Electronic control boxes on a satellite need a cover that can be taken off for work on the board.

1. The box is open on one side: 170 × 130 mm outside, with 6 mm corner radii and 2.5 mm walls, 40 mm deep. Four M3 threads, 7 mm deep, lie at its corners on a 158 × 118 mm pattern.
2. During the ascent the outside pressure falls from 1 bar to vacuum in a few minutes. No pressure may remain inside.
3. The cover must keep loose particles out and complete the box's metal screen.
4. Launch gives 12 g. Nothing is mounted on the cover.
5. There are three boxes in each satellite and two satellites a year, so six covers.

A flat plate does the job, because the box's rim already lies in one plane. It follows the rim at 170 × 130 mm with 6 mm corners, and four 3.4 mm holes match the threads.

Air is the real load. If the box stayed sealed, it would push on the lid with 0.1 MPa × 165 × 125 mm = 2.1 kN. A single 2 mm vent in the middle prevents that. The box holds less than 0.8 litres, which empties through it with a time constant of about 2 s, far faster than the ascent. The hole is too small to matter to the screen. Left open, though, it would let in particles of up to 2 mm, which could short the board. So a 6 mm disc of stainless mesh, with 0.1 mm openings between 0.07 mm wires, is bonded over the vent from inside before the lid is fitted. The epoxy covers the disc's cut edge, so that no wire comes loose, and is kept clear of the hole. The mesh leaves (0.1 / 0.17)² = 35% of the hole open, so the time constant rises to about 6 s, which is still far faster than the ascent.

The plate is 6061-T6, 1.52 mm thick, and weighs 90 g, so 12 g adds only about 11 N. It is laser cut in one operation, with no bends or threads.

The model, in CadQuery:

```python
"""Controller lid."""

import cadquery as cq

T_FRAME = 1.52
CLEAR = {3: 3.4, 4: 4.5, 5: 5.5, 8: 9}
CASE_L = 170
CASE_W = 130
CASE_CORNER = 6
CASE_SCREWS = (158, 118)

result = (
    cq.Workplane("XY")
    .box(CASE_L, CASE_W, T_FRAME, centered=(True, True, False))
    .edges("|Z")
    .fillet(CASE_CORNER)
    .faces(">Z")
    .workplane(origin=(0, 0, T_FRAME))
    .rarray(*CASE_SCREWS, 2, 2)
    .hole(CLEAR[3])
    .faces(">Z")
    .workplane(origin=(0, 0, T_FRAME))
    .hole(2)  # vent; a disc of fine mesh is bonded over it from inside
)
```
